Users of a vacuum oven face this cover. It hides the door's hot ribs and insulation, guards the window and should itself stay as cool as it can. Datum: the door's middle and the outer face of the door plate, seen from the front.
- Door plate 802 x 699 mm, up to 220 °C. Ribs rise 100 mm from it.
- The case opening round the door is 816 x 714 mm. The case's front stands 37.7 mm further out than the plate, and only beyond it is there open room air.
- Six narrow brackets with M4 threads, three above and three below, at the middle and 220 mm either side, 15 mm from the plate. Their outer faces are 700.2 mm apart.
- Hinge arms, 12.7 mm thick, leave at the left, 279 mm above and below the middle, up to 65.7 mm from the plate.
- The latch's lever, 19 mm thick, leaves at the right at mid-height, up to 83.7 mm from the plate.
- The window shows 241 mm square; a lining 292 mm square joins the cover behind it. Guard the glass against knocks.
- 150 a year.

What keeps this cover cool is distance from the door plate and moving air, so both shape it.

It is a tray, laser-cut and folded from 0.91 mm steel DC01 and powder-coated, since it sees room air and carries only itself and the window's lining. At 805 x 702 mm it has 5.5 to 6 mm to the case opening all round. The walls are 110 mm deep and stop 3.7 mm short of the plate. Metal touches metal only at the six brackets, through 5.2 mm screw holes.

Top and bottom walls each have 60 slots of 6.35 x 28 mm, 107 cm² per wall. Warm air rises out of the top and draws room air in below.

The window guard is cut from the face itself: 10 x 10 openings of 25.4 mm with 3.2 mm bars. It leaves 79% open and fits inside the 292 mm lining.

Notches run in from the open edge, so the cover slides on over the fitted hinge arms and latch lever. They clear these by 2 and 4 mm per side.

The part in FreeCAD (millimetres):

```python
"""Door cover. Its face is on z = 0, the hinges at -x. The grid guards the pane."""

import math

import FreeCAD as App
import Part
from FreeCAD import Vector

UP = Vector(0, 0, 1)
FRONT = Vector(0, 1, 0)
GA20 = 0.91
SEAM = 0.5  # between flanges that meet
PANEL_HOLE = 5.2
SLOT_W, SLOT_PITCH = 6.35, 25.4  # air slots


def grid(xs, ys):
    return [(x, y) for x in xs for y in ys]


def pair(half):
    return (-half, half)


def row(pitch, count, middle=0):
    return [middle + pitch * (k - (count - 1) / 2) for k in range(count)]


FACE_Y = 998
DOOR_W, DOOR_H, DOOR_Y1, COVER_D = 805, 702, 1118, 110
DOOR_GAP = 0.3  # latched; air pressure closes it, and the plate's face is the gasket's stop
DOOR_Y0 = FACE_Y + DOOR_GAP
PLATE_T = 6
PLATE_Y1 = DOOR_Y0 + PLATE_T
GRID_CELL, GRID_PITCH, GRID_CELLS = 25.4, 28.6, 10
DOOR_SLOTS, DOOR_SLOT_L, DOOR_SLOT_ROWS = 30, 28, (24, 56)
COVER_SCREW_XS = row(220, 3)
COVER_SCREW_UP = 15
HINGE_Y = 1056
HINGE_SPAN = 558
HINGE_GAP = 18.5
LEAF_T = 12.7
LEAF_EYE = 14
BUSH_RIM = 3
LEAF_UP = BUSH_RIM - HINGE_GAP / 2  # from a hinge's middle to its leaf's underside
LATCH_Y = 1058
CATCH_T = 19.05
CATCH_FACE = 30


def flange(side, edge, t, length, bend, span):
    """A leg folded square, down from a flat under z = 0. side: degrees from +x; edge: to the leg's outside; bend and span: half widths of its bend and its flat."""
    x, z = edge - 2 * t, -2 * t  # the bend's centre

    def on_bend(r, angle):
        a = math.radians(angle)
        return Vector(x + r * math.cos(a), -bend, z + r * math.sin(a))

    outer = [on_bend(2 * t, a) for a in (90, 45, 0)]
    inner = [on_bend(t, a) for a in (0, 45, 90)]
    profile = Part.Wire([
        Part.Arc(*outer).toShape(),
        Part.LineSegment(outer[-1], inner[0]).toShape(),
        Part.Arc(*inner).toShape(),
        Part.LineSegment(inner[-1], outer[0]).toShape(),
    ])
    corner = Part.Face(profile).extrude(Vector(0, 2 * bend, 0))
    flat = Part.makeBox(t, 2 * span, length - 2 * t, Vector(edge - t, -span, -length))
    return corner.fuse(flat).rotated(Vector(0, 0, 0), UP, side)


def pan(w, h, depth, t):
    """A tray with its outer face on z = 0 and four walls folded down."""
    tray = Part.makeBox(w - 4 * t, h - 4 * t, t, Vector(2 * t - w / 2, 2 * t - h / 2, -t))
    walls = []
    for side in (0, 90, 180, 270):
        edge, half, short = (h / 2, w / 2, 0) if side % 180 else (w / 2, h / 2, t + SEAM)
        walls.append(flange(side, edge, t, depth, half - 2 * t, half - short))
    return tray.multiFuse(walls).removeSplitter()


cuts = []
cells = row(GRID_PITCH, GRID_CELLS)
for x, y in grid(cells, cells):
    cuts.append(Part.makeBox(GRID_CELL, GRID_CELL, 4, Vector(x - GRID_CELL / 2, y - GRID_CELL / 2, -2)))
for x, back in grid(row(SLOT_PITCH, DOOR_SLOTS), DOOR_SLOT_ROWS):
    cuts.append(Part.makeBox(SLOT_W, DOOR_H + 2, DOOR_SLOT_L,
                             Vector(x - SLOT_W / 2, -DOOR_H / 2 - 1, -back - DOOR_SLOT_L / 2)))
for x in COVER_SCREW_XS:
    cuts.append(Part.makeCylinder(PANEL_HOLE / 2, DOOR_H + 2,
                                  Vector(x, -DOOR_H / 2 - 1, PLATE_Y1 + COVER_SCREW_UP - DOOR_Y1), FRONT))
for y in pair(HINGE_SPAN / 2):
    cuts.append(Part.makeBox(6, LEAF_T + 4, COVER_D,
                             Vector(-DOOR_W / 2 - 3, y + LEAF_UP - 2, HINGE_Y + LEAF_EYE + 2 - DOOR_Y1 - COVER_D)))
cuts.append(Part.makeBox(6, CATCH_T + 8, COVER_D,
                         Vector(DOOR_W / 2 - 3, -(CATCH_T + 8) / 2, LATCH_Y + CATCH_FACE + 2 - DOOR_Y1 - COVER_D)))

cover = pan(DOOR_W, DOOR_H, COVER_D, GA20).cut(cuts)

result = cover.removeSplitter()
Part.show(result)
```
